Inside a vacuum gate valve, four wheels carry the carriage and take the closing force to a flat steel track.

The axle's centre runs 7.25 mm above the track. Measured from the carriage's arm, the axle has a 6 mm collar up to 2.4 mm, then a journal of 3.98 mm, and a retaining clip at 9.1 mm. The wheel must not touch the arm. When the load comes on, the track's edge is 1.3 mm from the arm.

Each wheel takes up to 322 N standing, and rolls 76 mm a stroke with little load. The wheel's height also sets how far the gate's seal is squeezed, and the welded housing varies by some tenths from one valve to the next.

It runs dry, in ultra-high vacuum, baked at 200 °C. Yearly need: 1,600.

Height is what matters most here. The wheel is nominally 14.5 mm in diameter, and I have it turned in grades 0.05 mm apart, so the fitter picks the set that suits each housing.

Phosphor bronze runs dry on the steel axle, and is the cheaper side to lose if the tread wears.

It is 8.5 mm wide and sits 0.5 mm off the arm. With the track's edge and the 0.2 mm chamfer taken off, 7.5 mm of tread bears, or 43 N per millimetre.

The bore is 4.03 mm. A recess on the arm's side, 6.5 mm in diameter and 2 deep, swallows the axle's collar, so the wheel stays close to the arm. The other end is relieved to 4.5 mm, also 2 deep. Only the middle 4.5 mm of the bore bears, so the wheel can tilt a little and lie flat on its track. The pressure there is 322/(4 x 4.5) = 18 MPa.

The part in FreeCAD (millimetres):

```python
"""Wheel. z starts at the face toward the carriage's arm, 0.5 mm off the arm, and runs away from it."""

import FreeCAD as App
import Part
from FreeCAD import Vector

PIN_PLAY = 0.03
DOWEL_D = 4
PIVOT_HOLE = DOWEL_D + PIN_PLAY
WHEEL_D = 14.5
WHEEL_W = 8.5
WHEEL_RECESS = (6.5, 2)
WHEEL_RELIEF = 4.5

wheel = Part.makeCylinder(WHEEL_D / 2, WHEEL_W)
wheel = wheel.makeChamfer(0.2, [e for e in wheel.Edges if isinstance(e.Curve, Part.Circle)])

bore = Part.makeCylinder(PIVOT_HOLE / 2, WHEEL_W + 2, Vector(0, 0, -1))
recess = Part.makeCylinder(WHEEL_RECESS[0] / 2, WHEEL_RECESS[1] + 1, Vector(0, 0, -1))
# only the middle of the bore bears, so the tread lies flat on its track
relief = Part.makeCylinder(WHEEL_RELIEF / 2, WHEEL_RECESS[1] + 1, Vector(0, 0, WHEEL_W - WHEEL_RECESS[1]))

result = wheel.cut(bore).cut(recess).cut(relief)
Part.show(result)
```
